- Skeleton of a 2.35 kg tabletop humanoid. 3,000 a year, indoors.
- Axes: x forward, y left, z up from the floor, in mm.
- Shoulder servos: axes along y at x 0, z 337; faces at y ±45, each with a 15 mm boss 2 mm high round the axis; M2 holes at x ±7, z 311 and 325. The arm hubs turn from y ±47.3 outward.
- Neck servo: axis x = y = 0, face at z 358, with the same boss; M2 holes at x 12 and 26, y ±7. Head's wires: tied at x 19, y −17.5.
- Legs' wires: tied behind, at y ±30, z 285. Arms' wires: tied at the outer sides, at x 7, z 296.
- Hip roll servos: axes along x at y ±35, z 250; rear faces at x −16.5 with M2 holes at y ±28 and ±42, z 276; outer sides at y ±45 with one hole at x 4, z 268.
- A front plate joins at y ±45 by M3 at x −10 and 1, z 287.
- Back shell: M3 at y ±37.5, z 296 and 338.
- Main board behind: holes at y ±26.5, z 296.5 and 341.5. Rear board: holes at x −40.5, y ±8.5, underside z 258.5.
- Stall: hips 2.9 N m, shoulders 1.2 N m.

Every servo face is flat and square to the others, so one bent sheet can hold all five. I laser-cut it from 1.5 mm aluminium 5052-H32, which bends at a 1.5 mm radius.

The back plate lies on the hip servos' rear faces. Four bends give two side flanges for the shoulders, a tongue over the neck servo and a shelf to the rear for the low board. The sheet ends at y 46.5, which leaves 0.8 mm to the turning arm hubs.

A hip's pitch moment is shared with the front plate 33 mm ahead: 2.9 N m / 0.033 m = 88 N, in the plane of the sheet, where it is stiff. The side flanges run from z 262 to 349 and so tie hips and shoulders together.

The outer hip holes end 0.3 mm from the bends and would be pulled oval, so they are drilled after bending. The inner corners beside tongue and shelf are rounded by 2 mm. The ear on the tongue takes the tie of the head's wires.

CAD program (build123d, mm):

```python
"""Torso frame."""

import math
from build123d import *

SHOULDER_Z = 337
HIP_Z = 250
HIP_Y = 35
CASE_W = 10
CASE_H = 16.5
CASE_BOSS = 15
HOLE_X = 7
HOLE_NEAR = 12
HOLE_FAR = 26
FACE_HOLES = [(x, -y) for y in (HOLE_NEAR, HOLE_FAR) for x in (-HOLE_X, HOLE_X)]
SIDE_HOLES = [(-18, 4), (-4.5, 0)]
SHEET = 1.5
BEND_R = 1.5
FRAME_Y, FRAME_TOP, FRAME_LOW, FRAME_HIGH, TONGUE_HALF = HIP_Y + CASE_W, 358, 262, 349, 13
SHELF_Z, SHELF_X, FLANGE_X, TONGUE_X = 254, -50, 14, 31
FRAME_WINDOWS = [(-37, -15, 307, 329), (15, 37, 307, 329), (-22, 22, 272, 289)]
TIE_HOLE, TOP_TIE, SIDE_TIE, LEG_TIE = 3, (19, -17.5), (7, 296), (30, 285)
PELVIS_LUG_Z = 287
PELVIS_LUG_SCREWS = (-10, 1)
FRAME_SCREWS = [(y, z) for y in (-37.5, 37.5) for z in (296, 338)]
MOTION_Z = 319
MOTION_HOLES = [(x, y) for x in (-26.5, 26.5) for y in (-22.5, 22.5)]
SWITCH_X = -39.5
SWITCH_HOLES = [(-8.5, -1), (8.5, -1)]


def tan(degrees):
    return math.tan(math.radians(degrees))


def rect(x0, x1, y0, y1, r=0):
    return [(x0, y0, r), (x1, y0, r), (x1, y1, r), (x0, y1, r)]


def both_sides(half):
    return half + [(-x, y, r) for x, y, r in reversed(half)]


def corners(points, inset=0):
    """Start, apex, end and weight of the arc at each corner of an anticlockwise outline, moved inward by inset."""
    found = []
    for k, (x, y, r) in enumerate(points):
        here = Vector(x, y)
        a, b = (here - Vector(*points[k - 1][:2])).normalized(), (Vector(*points[(k + 1) % len(points)][:2]) - here).normalized()
        turn = math.atan2(a.cross(b).Z, a.dot(b))
        apex = here + Vector(-a.Y - b.Y, a.X + b.X) * (inset / (1 + a.dot(b)))
        reach = max(r - math.copysign(1, turn) * inset, 0.3) * abs(math.tan(turn / 2)) if r else 0
        found.append((apex - a * reach, apex, apex + b * reach, math.cos(turn / 2)))
    return found


def outline(points, z=0, inset=0):
    edges, arcs, up = [], corners(points, inset), Vector(0, 0, z)
    for (start, apex, end, weight), (onward, *_) in zip(arcs, arcs[1:] + arcs[:1]):
        if (end - start).length > 1e-6:
            edges.append(Edge.make_three_point_arc(start + up, ((start + end) / 2 + apex * weight) / (1 + weight) + up, end + up))
        if (onward - end).length > 1e-6:
            edges.append(Edge.make_line(end + up, onward + up))
    return Wire(edges)


def prism(points, z0, z1, inset=0, on=Plane.XY):
    return on.location * Solid.extrude(Face(outline(points, z0, inset)), Vector(0, 0, z1 - z0))


def rod(d, z0, z1, at=(0, 0), draft=0, on=Plane.XY):
    """A round of diameter d at z0 that widens by its draft toward z1."""
    plane, long = Plane((*at, z0), x_dir=(1, 0, 0), z_dir=(0, 0, math.copysign(1, z1 - z0))), abs(z1 - z0)
    return on.location * (Solid.make_cone(d / 2, d / 2 + long * tan(draft), long, plane) if draft else Solid.make_cylinder(d / 2, long, plane))


def common(a, b):
    return Compound((a & b).solids())


BACK_PLATE_HOLES = [*((y, z, 4.2) for y, z in FRAME_SCREWS), *((y, MOTION_Z + z, 4.2) for y, z in MOTION_HOLES),
                    *((way * (HIP_Y - HOLE_X), HIP_Z + HOLE_FAR, 2.4) for way in (1, -1)),
                    *((y, z + way * TIE_HOLE, TIE_HOLE) for y, z in (LEG_TIE, (-LEG_TIE[0], LEG_TIE[1])) for way in (1, -1))]
CORNER_HOLES = [(way * (HIP_Y + HOLE_X), HIP_Z + HOLE_FAR, 2.4) for way in (1, -1)]  # beside the bends, so drilled after bending
FLANGE_HOLES = [(0, SHOULDER_Z, CASE_BOSS + 0.3), *((x, SHOULDER_Z + z, 2.4) for x, z in FACE_HOLES), (SIDE_HOLES[0][1], HIP_Z - SIDE_HOLES[0][0], 2.4),
                *((SIDE_TIE[0] + way * TIE_HOLE, SIDE_TIE[1], TIE_HOLE) for way in (1, -1)), *((x, PELVIS_LUG_Z, 3.4) for x in PELVIS_LUG_SCREWS)]
TONGUE_HOLES = [(0, 0, CASE_BOSS + 0.3), *((-y, x, 2.4) for x, y in FACE_HOLES), *((TOP_TIE[0] + way * TIE_HOLE, TOP_TIE[1], TIE_HOLE) for way in (1, -1))]
TIE_EAR = [(TOP_TIE[0] + x, y, r) for x, y, r in both_sides([(-7, -TONGUE_HALF, 1), (-7, TOP_TIE[1] - 4, 3)])]  # on the neck tongue, for the head's harness
SHELF_HOLES = [(SWITCH_X + y, x, 4.2) for x, y in SWITCH_HOLES]
RELIEF = 2
BACK_PLATE = [(TONGUE_HALF, SHELF_Z + BEND_R, 0), (TONGUE_HALF, FRAME_LOW, RELIEF), (FRAME_Y - BEND_R, FRAME_LOW, 0), (FRAME_Y - BEND_R, FRAME_HIGH, 0),
              (TONGUE_HALF, FRAME_HIGH, RELIEF), (TONGUE_HALF, FRAME_TOP - BEND_R, 0)]


def flange(root, wide, reach):
    """A square bend and its flange: root's x runs along the bend, its y on along the sheet, and its z to the inside of the bend."""
    on_edge = Plane.YZ.offset(-wide / 2)
    ring = rod(2 * (BEND_R + SHEET), 0, wide, (0, BEND_R), on=on_edge) - rod(2 * BEND_R, 0, wide, (0, BEND_R), on=on_edge)
    leg = prism(both_sides([(wide / 2, BEND_R, 0), (wide / 2, reach, 3)]), -BEND_R - SHEET, -BEND_R, on=Plane.XZ)
    return root.location * (common(ring, prism(rect(-wide, wide, 0, 10), -10, BEND_R)) + leg)


with BuildPart() as frame:
    add(prism(both_sides(BACK_PLATE), -CASE_H - SHEET, -CASE_H, on=Plane.YZ))
    for way in (1, -1):
        add(flange(Plane((-CASE_H, way * (FRAME_Y - BEND_R), (FRAME_LOW + FRAME_HIGH) / 2), x_dir=(0, 0, -way), z_dir=(1, 0, 0)), FRAME_HIGH - FRAME_LOW,
                   CASE_H + FLANGE_X))
    add(flange(Plane((-CASE_H, 0, FRAME_TOP - BEND_R), x_dir=(0, 1, 0), z_dir=(1, 0, 0)), 2 * TONGUE_HALF, CASE_H + TONGUE_X))
    add(prism([(0, -TONGUE_HALF, 0), *TIE_EAR, (TONGUE_X - 3, -TONGUE_HALF, 0), (TOP_TIE[0], 0, 0)], FRAME_TOP, FRAME_TOP + SHEET))
    add(flange(Plane((-CASE_H - SHEET, 0, SHELF_Z + BEND_R), x_dir=(0, 1, 0), z_dir=(-1, 0, 0)), 2 * TONGUE_HALF, -SHELF_X - CASE_H - SHEET))
    add([prism(rect(*window, 4), -20, -15, on=Plane.YZ) for window in FRAME_WINDOWS], mode=Mode.SUBTRACT)
    add([rod(d, -20, -15, (y, z), on=Plane.YZ) for y, z, d in BACK_PLATE_HOLES + CORNER_HOLES], mode=Mode.SUBTRACT)
    add([rod(d, -50, 50, (x, z), on=Plane.XZ) for x, z, d in FLANGE_HOLES], mode=Mode.SUBTRACT)
    add([rod(d, z - 2, z + 2, (x, y)) for holes, z in ((TONGUE_HOLES, FRAME_TOP), (SHELF_HOLES, SHELF_Z)) for x, y, d in holes], mode=Mode.SUBTRACT)

result = frame.part
```
